Background: two of these pins hold the chosen f-number in a camera lens. Each is carried by a hidden ring and does two jobs: it locks that ring to the fixed front ring, and it stops the aperture ring, which turns between the two.

Requirements, with heights from the hidden ring's front face:
- Hidden ring: aluminium, 4.5 mm thick, with a 1.45 mm through hole. The pin must never loosen or sink.
- Aperture ring: a web from 0 to 1.4 mm, with a curved slot 2.5 mm wide. The slot's end strikes the pin.
- Front ring: holes 1.4 mm across, from 1.4 to 3.2 mm high. The pin must find its hole when up to 0.13 mm off centre.
- The hidden ring draws back 1.8 mm to free the pin.
- Load: 66 N sideways from the slot's end.
- Quantity: 20,000 a year.

At 20,000 a year, a pin with three diameters suits cold heading, in 23MnB4 steel. The shank is knurled, and the pin is hardened to 35 HRC and blackened.

The shank is 1.5 mm across and 3 mm long, and bites into the 1.45 mm hole. A 2.2 mm collar sets the pressed depth and takes the slot's blow. It is 1.3 mm high, 0.1 mm less than the web, so it never holds the rings apart.

The tip is 1.25 mm across and stands 1.5 mm deep in the front ring, so the 1.8 mm stroke clears it by 0.3 mm. Its 0.3 mm chamfer and the 0.075 mm of play each side let it enter up to 0.375 mm off centre, against the 0.13 mm asked.

In shear, 66 N on the tip's 1.23 mm² is 54 MPa. The slot's end pushes beside the hole, so the tip also bends, and that is why I harden it.

The model, in FreeCAD:

```python
"""Preset pin. A knurled shank, a collar that stops the aperture ring, and a tip that locks."""

import FreeCAD as App
import Part
from FreeCAD import Vector

EDGE, SMALL_EDGE = 0.3, 0.15
WEB_FROM = 46.1
WEB_TO = 47.5
PRESET_D = 2.2
SHANK_D = 1.5
SHANK_L = 3
TIP_D = 1.25
TIP_L = 1.5

collar_l = WEB_TO - WEB_FROM - 0.1
top = collar_l + TIP_L + 0.1

shank = Part.makeCylinder(SHANK_D / 2, SHANK_L, Vector(0, 0, -SHANK_L))
shank = shank.makeChamfer(
    SMALL_EDGE, [e for e in shank.Edges if abs(e.CenterOfMass.z + SHANK_L) < 1e-4]
)

collar = Part.makeCylinder(PRESET_D / 2, collar_l)

tip = Part.makeCylinder(TIP_D / 2, TIP_L + 0.1, Vector(0, 0, collar_l))
tip = tip.makeChamfer(EDGE, [e for e in tip.Edges if abs(e.CenterOfMass.z - top) < 1e-4])

result = collar.multiFuse([shank, tip]).removeSplitter()
Part.show(result)
```
